- Joins an electronics chassis to the inner face of a pressure housing's end cap, so that both come out together.
- Datum: centre of the cap's inner face; x across, y up.
- Cap: M5 threads at x ±36, y ±19. Holes for leads, 14.5 mm wide, at x 0, y 34, and eight on a 130 mm circle, the first at 22.5°. They must stay open.
- Chassis: a level aluminium plate 20 mm thick, centred on y 0. Its end is 8 mm from the cap, with M5 threads at x −22, 0 and 22.
- Load: about 8 kg with its centre 190 mm out, carried by this joint alone when the housing is open: 15 N m.
- Dry air inside.
- 12 a year.

The chassis has to be screwed on from behind before the pair goes onto the cap from the front. A flat plate 8 mm thick fills the gap and does both, laser-cut from 6061-T6.

The three screws into the chassis are countersunk on the cap's side, so their heads end flush and the plate lies flat. They sit on the chassis' mid-plane, with only 10 mm of lever to its edge. So 15 N m pulls with 1.5 kN, or 500 N on each M5, which is modest. The countersinks leave about 5 mm of plate under the heads.

The four holes for the cap's screws are 5.5 mm. At y ±19 their 8.5 mm heads clear the chassis by nearly 5 mm, enough for a key.

At 88 × 50 mm the outline covers all seven screws and still ends 1.7 mm short of the lead hole above it.

CAD program (CadQuery, mm):

```python
"""Chassis foot."""

import cadquery as cq

CLEAR = {3: 3.4, 4: 4.5, 5: 5.5, 6: 6.6, 8: 9, 10: 11, 12: 13.5, 16: 17.5}
CHASSIS_Z = (8, 372)
CHASSIS_FOOT = (88, 50)
FOOT_SCREWS = (-22, 0, 22)
CHASSIS_SCREWS = [(x, y) for x in (-36, 36) for y in (-19, 19)]


def countersunk(points, size):
    """A clearance hole for ISO 10642, whose head ends at the point."""
    return points.cskHole(CLEAR[size], 2 * 1.12 * size, 90)


foot = (
    cq.Workplane("XY")
    .box(*CHASSIS_FOOT, CHASSIS_Z[0], centered=(True, True, False))
    .edges("|Z")
    .fillet(6)
    .faces(">Z")
    .workplane(origin=(0, 0, 0))
    .pushPoints(CHASSIS_SCREWS)
    .hole(CLEAR[5])
)
foot = countersunk(
    foot.faces("<Z").workplane(origin=(0, 0, 0)).pushPoints([(x, 0) for x in FOOT_SCREWS]),
    5,
)

result = foot
```
